Design the catch that locks a power supply module in its bay. It rides on a spring leaf inside the case and stands out through a window in the wall.

Datum: x outwards from the leaf's outer face, y back from the window's front edge, z from the window's mid-height, in mm. The wall fills x 0.8 to 1.6; the window is 7.5 long and 6 high. The leaf is 0.7 thick with 1.9 mm holes at y 2.3 and 6.3, z 0. The bay's slot starts at y 0.5 and is 8 long, 7 high and 3 deep.

As the module goes in, the bay's edge comes from behind and must press the catch inwards by itself. At home the catch holds 150 N against pulling out. The leaf can draw it in by 2.7, and then it must be below the wall. The leaf is preloaded outwards, so the catch also needs a rest. 100,000 a year.

The shape is small and solid, with a ramp, a foot and two pins: zinc die casting gives it in one shot, with 2° draft and one parting plane.

It stands 2.3 out of the wall, so the leaf's 2.7 sinks it with 0.4 to spare. The holding face is at y 0.8, 0.3 behind the slot's edge, so it drops in freely. Behind it a ramp of about 29° lets the bay's edge push it in.

The foot is 0.8 thick and fills the space between leaf and wall. It reaches 1.1 past the window's front edge and 0.8 past the rear one, and so rests on the wall under the leaf's preload. A pull on the outside tips the front outwards, and there the longer toe bears on the wall.

Two 1.8 mm pins go through the leaf and are riveted over to 2.7 mm heads. Two stop it turning; in shear they see 150 / (2 x 2.54) = 29.5 MPa.

The program draws these heads as set. Cast like that, they would lock in the die and not pass the leaf's 1.9 mm holes, so the die must be cut for plain pins with the same draft, 2.3 long from the foot. The 1.6 that stands past the leaf holds 3.8 mm³, enough for the head's 3.7.

CAD program (CadQuery, mm):

```python
"""Catch, drawn as riveted to the leaf; it is cast with plain pins.

Square face at x = 0, ramp behind it. Its toe bears on the wall when the module is pulled.
x runs back from the square face, which is at the brief's y 0.8; z runs outwards from the leaf's outer face, as the brief's x; y runs across, from the window's mid-height.
"""

import cadquery as cq

T = 0.8
PLAY = 0.1
LEAF_T = 0.7
LEAF_OFF = 0.8
CATCH_L = 6.3
CATCH_W = 5.2
CATCH_OUT = 2.3
TOE = 1.9
TAIL = 1.2
CATCH_PINS, CATCH_PIN_D, CATCH_HEAD, DRAFT = (1.5, 5.5), 1.8, (2.7, 0.7), 2

head = CATCH_HEAD

top = LEAF_OFF + T + CATCH_OUT
base = cq.Sketch().rect(TOE + CATCH_L + TAIL, CATCH_W).vertices().fillet(0.5)
catch = (
    cq.Workplane("XY", origin=((CATCH_L + TAIL - TOE) / 2, 0, 0))
    .placeSketch(base)
    .extrude(LEAF_OFF, taper=DRAFT)
)
block = (
    cq.Workplane("XY", origin=(CATCH_L / 2, 0, LEAF_OFF))
    .rect(CATCH_L, CATCH_W - 2 * PLAY)
    .extrude(top - LEAF_OFF, taper=DRAFT)
)
ramp = (
    cq.Workplane("XZ")
    .polyline([(CATCH_L, LEAF_OFF), (CATCH_L, top), (0.7, top)])
    .close()
    .extrude(CATCH_W, both=True)
)
catch = catch.union(block).cut(ramp)

pin = (
    cq.Workplane("XZ")
    .polyline(
        [
            (0, 0),
            ((CATCH_PIN_D + PLAY / 2) / 2, 0),
            (CATCH_PIN_D / 2, -LEAF_T),
            (head[0] / 2, -LEAF_T),
            (0.92 * head[0] / 2, -LEAF_T - head[1]),
            (0, -LEAF_T - head[1]),
        ]
    )
    .close()
    .revolve(360, (0, 0, 0), (0, 1, 0))
)
for x in CATCH_PINS:
    catch = catch.union(pin.translate((x, 0, 0)))

result = catch
```
